In a robot arm's shoulder, this piece joins the pitch drive to the root below it. Put the datum on the pitch axis, Z toward the root, Y along the axis. The drive's 116 mm collar bears at Y -3, its 95 mm body runs on toward -Y, and its six M5 threads lie on a 105 mm circle at 45, 105, 165, 195, 255 and 315° from Z toward X.

The root has a flat at Y -42 from Z 97 to 122, 66 mm wide, with M6 threads at X ±24, Z 103 and 116, and a 4 mm dowel at Z 109.5. Two leads with 13 mm plugs cross from Y 0 to beyond Y -54 at Z 80. A cover screw, M3, arrives at Y -13 from the far tip, 58 mm from the axis. The next link swings beyond Y -3. The cover leaves 74 mm of radius round the axis and reaches Y -88. The stop passes 200 Nm about the pitch axis. 100 a year.

The drive's seat and the root's flat must stay square and in step, so both belong to one piece, milled from 6061-T6, with seat and foot cut in one set-up.

Round the drive it is a ring 116 mm across and 22 mm thick, with 10.5 mm of wall for the cover's thread. Toward the root it deepens to 51 mm and stands on two legs. The 34 x 24 mm window between them lets the leads and plugs through. Between ring and legs the piece is 62 mm wide and 22 mm thick: 200,000 Nmm / 14,100 mm³ = 14 MPa.

The foot is 12 mm thick with its M6 heads sunk 6.4 mm. The weakest section lies there, through the two screws at Z 103: 66 mm wide, less the holes and counterbores, it bears the whole torque with 200,000 Nmm / 4,900 mm³ = 41 MPa. 6061-T6 yields at about 276 MPa, so it holds. A shoulder at Z 97 bears on the root and sets the length. The dowel therefore only has to locate sideways, and its hole is a slot, 5.5 mm long and 4.02 mm wide, so the two don't fight.

The model, in CadQuery:

```python
"""Shoulder cheek. Cheek of the shoulder or the forearm: a ring that holds the pitch drive, on two legs."""

import math
import cadquery as cq

CORNER = 6.5  # inside corners of milled pieces
LEAD_IN = 0.5
MOUNT_ANGLES = (45, 105, 165, 195, 255, 315)  # uneven, so that a drive goes in one way only

HOUSING_D = 95
COLLAR_D = 116
MOUNT_PCD = 105
MOUNT_CLEARANCE = 5.5

RING_Y = -3  # the face that carries a pitch drive, just on the cheek's side of the middle plane
ROOT_H = 25
ROOT_ROWS = (6, 19)
DOWEL_SLOT = (5.5, 4.02)  # in a cheek: the shoulder places it along the link, the dowel only across

FOOT_Z = 122 - ROOT_H  # the shoulder
FOOT_Y = -42  # the flat
FOOT_OUTER = -54  # y of the cheek's outside
FOOT_HALF = 33  # width
FOOT_SCREW_X = 24
FOOT_GRIP = 5.6
FOOT_CLEARANCE, FOOT_COUNTERBORE = 6.6, 11

CHEEK_RING = 22
CHEEK_WINDOW = (34, 68, 92)  # width, z from, z to: the harness goes through, and a roll drive's plugs are mated through it
CHEEK_NECK = 31  # half width, where the cover draws in
SCREW_Y = -13


def at_y(y):
    """A sketch plane across the pitch axis: its x and y are the link's x and z, and it extrudes toward -Y."""
    return cq.Workplane("XZ", origin=(0, y, 0))


def step(y_from, y_to, z_from, z_to):
    """A step across the whole width, to be taken out of the part."""
    return cq.Workplane("XY").box(200, abs(y_to - y_from), z_to - z_from).translate((0, (y_from + y_to) / 2, (z_from + z_to) / 2))


thickness = RING_Y - FOOT_OUTER
side = [(CHEEK_NECK, 0), (CHEEK_NECK, FOOT_Z - 22), (FOOT_HALF, FOOT_Z), (FOOT_HALF, FOOT_Z + ROOT_H)]
legs = at_y(RING_Y).polyline(side + [(-x, z) for x, z in side[::-1]]).close().extrude(thickness)
cheek = at_y(RING_Y).circle(COLLAR_D / 2).extrude(thickness).union(legs)

# corners between the ring and the legs, then those at the root
neck_z = math.sqrt((COLLAR_D / 2) ** 2 - CHEEK_NECK**2)
neck = cq.selectors.BoxSelector((-CHEEK_NECK - 1, FOOT_OUTER, neck_z - 1), (CHEEK_NECK + 1, RING_Y, neck_z + 1))
cheek = cheek.edges("|Y").edges(neck).fillet(CORNER)
cheek = cheek.edges(">Z").edges("|Y").fillet(3)

cheek = cheek.cut(step(RING_Y - CHEEK_RING, FOOT_OUTER, -100, COLLAR_D / 2 + 2))
cheek = cheek.cut(step(RING_Y, FOOT_Y, FOOT_Z, FOOT_Z + ROOT_H))

width, start, end = CHEEK_WINDOW
window = at_y(RING_Y).center(0, (start + end) / 2).rect(width, end - start).extrude(thickness).edges("|Y").fillet(CORNER)
cheek = cheek.cut(window)

dowel_slot = at_y(FOOT_Y).center(0, FOOT_Z + ROOT_H / 2).slot2D(*DOWEL_SLOT, 90).extrude(FOOT_Y - FOOT_OUTER)
cheek = cheek.cut(dowel_slot)

# seat of the drive's housing, with its lead-in
housing = at_y(RING_Y).circle(HOUSING_D / 2).extrude(CHEEK_RING)
lead_in = cq.Solid.makeCone(HOUSING_D / 2 + LEAD_IN, HOUSING_D / 2, LEAD_IN, cq.Vector(0, RING_Y, 0), cq.Vector(0, -1, 0))
cheek = cheek.cut(housing).cut(cq.Workplane(obj=lead_in))

mount_places = [(MOUNT_PCD / 2 * math.sin(math.radians(a)), MOUNT_PCD / 2 * math.cos(math.radians(a))) for a in MOUNT_ANGLES]
cheek = cheek.cut(at_y(RING_Y).pushPoints(mount_places).circle(MOUNT_CLEARANCE / 2).extrude(CHEEK_RING))

# foot screws, their heads on the outside
foot_screws = [(way * FOOT_SCREW_X, FOOT_Z + row) for row in ROOT_ROWS for way in (1, -1)]
cheek = (
    cheek.copyWorkplane(at_y(FOOT_OUTER))
    .pushPoints(foot_screws)
    .cboreHole(FOOT_CLEARANCE, FOOT_COUNTERBORE, FOOT_Y - FOOT_OUTER - FOOT_GRIP)
)

# for the screw that holds a cover at the tip of its cheek
tip_hole = cq.Workplane("XY", origin=(0, SCREW_Y, -COLLAR_D / 2)).circle(3 / 2).extrude((COLLAR_D - HOUSING_D) / 2 + 0.5)
cheek = cheek.cut(tip_hole)

result = cheek
```
